A servo's output gear joins gear train, steel shaft, lower bearing and angle sensor. z = 0 is the bearing's underside, on the output axis.
- Driver, 11 mm away: 8 teeth, module 0.7, 25°, shift +0.35, z 1.6 to 7.45. Above and below it, 15 mm wheels turn from z 7.45 up and z -0.6 down.
- Side walls: 8.8 mm from the axis.
- Shaft: 12 ribs, 6 mm over 5.2 mm, z 3.6 to 7.1, with a 3 mm hollow; 6.8 mm collar above.
- Bearing: 10 x 2.5 mm; its outer ring turns with the gear.
- Sensor shaft: 3 mm, flats about 1.78 mm apart at z -0.2, tip z 2.4, inside a 4 mm bore. No play in turning; the gear must lift off by hand.
- Fixed stops, from 5.6 mm radius and z 7.5 up, must act 100° either side of the sensor's middle.
- Stall: 0.64 N m, 88 N at the teeth.

The gear is moulded in glass-filled nylon over the finished shaft. At stall the 12 ribs press on the nylon with only 640 / 2.8 / 16.8 = 14 MPa, and there is no press fit to work loose.

The walls allow a wheel of 17.3 mm: 23 teeth of module 0.7, with a 5.3 mm face. A ring groove thins its middle. A 13.2 mm skirt below holds the bearing in a 9.96 mm press seat, with a relief that keeps the inner ring free.

In the middle of the seat hang two jaws, 1.71 mm apart. The sensor's flats spring each by about 0.03 mm, so they turn together without play but pull apart by hand.

The stop lug is 2.6 mm wide, reaches 7 mm out and leans on the shaft's collar. It points away from the driver's wheel and never meets it. Lug and jaws come from the same mould, so the stops stay centred on the sensor. The gate sits in a notch of the skirt's rim, clear of the wheel below.

The part in CadQuery (millimetres):

```python
"""Output gear. Moulded over the shaft's knurl; z = 0 is the skirt's rim, 0.2 below the brief's zero at the bearing's underside. Names in capitals that end in _Z are heights above the servo's underside, which lies 25 below the rim. Lug and jaws are one moulding, so the stops lie evenly about the middle of the potentiometer's track."""

from math import acos, cos, degrees, pi, radians, sin, tan
import cadquery as cq

COVER_DRAFT = 1
LEAD_IN = 0.2
FLOOR_FILLET = 0.3

OUTPUT_WHEEL = dict(
    count=23,
    module=0.7,
    shift=-0.13,
    head=1,
    foot=0.57,
    thinning=0.025,  # this gear's share of the backlash
    pressure_angle=25,
)
BEARING_W = 2.5
LOWER_BEARING_Z = 25.2
SEAT_D = 9.96
SEAT_BOSS_D = 13.2
SEAT_RELIEF_D = 8.6
SEAT_RELIEF_H = 0.3
JAW_ROOT_Z, JAW_FLOOR_T = LOWER_BEARING_Z + BEARING_W + SEAT_RELIEF_H, 0.8
JAW_D, JAW_W, JAW_GAP = 3.6, 2.4, 1.71  # each jaw is sprung 0.03 by the potentiometer's flats, and presses with 3 N
SHAFT_Z = JAW_ROOT_Z + JAW_FLOOR_T
SHAFT_CORE_D, SHAFT_CORE_H = 3, 3
WHEEL_Z, WHEEL_FACE, SKIRT_Z = 27, 5.3, 25
WHEEL_TOP_Z = WHEEL_Z + WHEEL_FACE
KNURL_RIBS, KNURL_D, KNURL_ROOT_D, KNURL_LAND, COLLAR_D = 12, 6, 5.2, 0.4, 6.8
KNURL_L = WHEEL_TOP_Z - SHAFT_Z
WHEEL_GROOVE_R, WHEEL_GROOVE_H, SPOKE_W = (4.2, 5.4), 2.2, 1.1
GATE_R, GATE_ANGLE, GATE_NOTCH_W, GATE_NOTCH_H = (SEAT_D + SEAT_BOSS_D) / 4, 55, 2, 0.5
LUG_W, LUG_R, LUG_H = 2.6, 7, 2.2
TRAVEL = (-94, 70)  # 700 to 2100 microseconds; the lug meets its stops only at 100 degrees either way from the middle of this travel
NEUTRAL_TURN = -sum(TRAVEL) / 2  # at neutral, lug and wiper stand so far past their middle, which leaves room to overshoot at both ends
ON_BASE = (True, True, False)


def level(z):
    return cq.Workplane("XY", origin=(0, 0, z))


def polar(r, angle):
    return r * cos(radians(angle)), r * sin(radians(angle))


def gear_outline(z, turn, count, module, shift, head, foot, thinning, pressure_angle):
    """Involute teeth, with one arc from flank to flank as the root; unturned, a tooth points along +x.

    Shift, head, foot and thinning are in modules. The flank runs from foot under the shifted pitch circle to head above it."""
    alpha = radians(pressure_angle)
    pitch_r = count * module / 2
    tip_r = pitch_r + (shift + head) * module
    foot_r = pitch_r + (shift - foot) * module
    base_r = pitch_r * cos(alpha)
    half_at_base = (pi / 2 + 2 * shift * tan(alpha) - thinning) / count + tan(alpha) - alpha

    def half_angle(r):
        roll = acos(base_r / r)
        return degrees(half_at_base - tan(roll) + roll)

    def flank(r, middle, side):
        return polar(r, middle + side * half_angle(r))

    radii = [foot_r + (tip_r - foot_r) * share for share in (0, 0.15, 0.4, 0.7, 1)]
    step = 360 / count

    # The root's arc leaves the flanks tangentially; root_r is its deepest point
    half_gap = radians(step / 2 - half_angle(foot_r))
    dip = pi / 2 - acos(base_r / foot_r) - half_gap
    root_r = foot_r * (cos(half_gap) - sin(half_gap) * tan(dip / 2))

    outline = level(z).moveTo(*flank(foot_r, turn, -1))
    for k in range(count):
        middle = turn + k * step
        outline = (
            outline
            .spline([flank(r, middle, -1) for r in radii[1:]], includeCurrent=True)
            .threePointArc(polar(tip_r, middle), flank(tip_r, middle, 1))
            .spline([flank(r, middle, 1) for r in radii[-2::-1]], includeCurrent=True)
            .threePointArc(polar(root_r, middle + step / 2), flank(foot_r, middle + step, -1))
        )
    return outline.close()


def bearing_seat(floor_z, relief):
    """It opens downward and grips the outer ring all round; a relief clears the inner one."""
    return (
        cq.Workplane("XZ")
        .polyline([
            (0, 0),
            (SEAT_D / 2 + LEAD_IN, 0),
            (SEAT_D / 2, 1.5 * LEAD_IN),
            (SEAT_D / 2, floor_z),
            (SEAT_RELIEF_D / 2, floor_z),
            (SEAT_RELIEF_D / 2, floor_z + relief),
            (0, floor_z + relief),
        ])
        .close()
        .revolve(360, (0, 0), (0, 1))
    )


def drive_jaws(root_z):
    """Two springy jaws that hold the potentiometer's flats. They leave the feedback no play, but let the output float along the axis and across it."""
    return (
        level(0)
        .circle(JAW_D / 2)
        .extrude(root_z)
        .intersect(level(0).box(JAW_W, JAW_D, root_z, centered=ON_BASE))
        .cut(level(0).box(JAW_D, JAW_GAP, root_z, centered=ON_BASE))
        .faces("<Z")
        .edges("|X")
        .chamfer(LEAD_IN)
    )


def serration(z, count, tip_d, root_d, land):
    step = 360 / count
    tip, root = degrees(land / tip_d), degrees(land / root_d)
    tooth = [(tip_d, -tip), (tip_d, tip), (root_d, step / 2 - root), (root_d, step / 2 + root)]
    return level(z).polyline([polar(d / 2, k * step + angle) for k in range(count) for d, angle in tooth]).close()


def knurl_outline(z):
    return serration(z, KNURL_RIBS, KNURL_D, KNURL_ROOT_D, KNURL_LAND)


def shaft_core(z):
    return (
        level(z)
        .circle(SHAFT_CORE_D / 2)
        .extrude(SHAFT_CORE_H, taper=COVER_DRAFT)
        .faces(">Z")
        .edges()
        .fillet(FLOOR_FILLET)
    )


wheel_z, seat_z, shaft_z = WHEEL_Z - SKIRT_Z, LOWER_BEARING_Z + BEARING_W - SKIRT_Z, SHAFT_Z - SKIRT_Z
top_z = wheel_z + WHEEL_FACE

gear = (
    level(0)
    .circle(SEAT_BOSS_D / 2)
    .extrude(wheel_z)
    .union(gear_outline(wheel_z, -NEUTRAL_TURN, **OUTPUT_WHEEL).extrude(WHEEL_FACE))
)
groove = (
    level(top_z)
    .circle(WHEEL_GROOVE_R[1])
    .circle(WHEEL_GROOVE_R[0])
    .extrude(-WHEEL_GROOVE_H)
    .cut(level(top_z).box(2 * LUG_R, LUG_W, 3 * WHEEL_GROOVE_H))
    .cut(level(top_z).box(SPOKE_W, 2 * LUG_R, 3 * WHEEL_GROOVE_H))
)
gear = gear.cut(groove)

# Stop lug, which leans on the shaft's collar
lug = (
    level(top_z)
    .center(-LUG_R / 2, 0)
    .rect(LUG_R, LUG_W)
    .extrude(LUG_H)
    .cut(level(top_z).circle(COLLAR_D / 2).extrude(LUG_H))
)
gear = gear.union(lug)

# Lower bearing seat, with the jaws in its middle
gear = gear.cut(bearing_seat(seat_z, SEAT_RELIEF_H)).union(drive_jaws(JAW_ROOT_Z - SKIRT_Z))

# The gate lies in a notch of the rim, so that its stub clears the wheel below
gate_notch = (
    level(0)
    .box(SEAT_BOSS_D - SEAT_D, GATE_NOTCH_W, GATE_NOTCH_H, centered=ON_BASE)
    .translate((GATE_R, 0, 0))
    .rotate((0, 0, 0), (0, 0, 1), GATE_ANGLE)
)
gear = gear.cut(gate_notch)

# The room of the shaft's ribs; the nylon fills the shaft's hollow, and backs the jaws' root
gear = gear.cut(knurl_outline(shaft_z).extrude(KNURL_L)).union(shaft_core(shaft_z))

result = gear
```
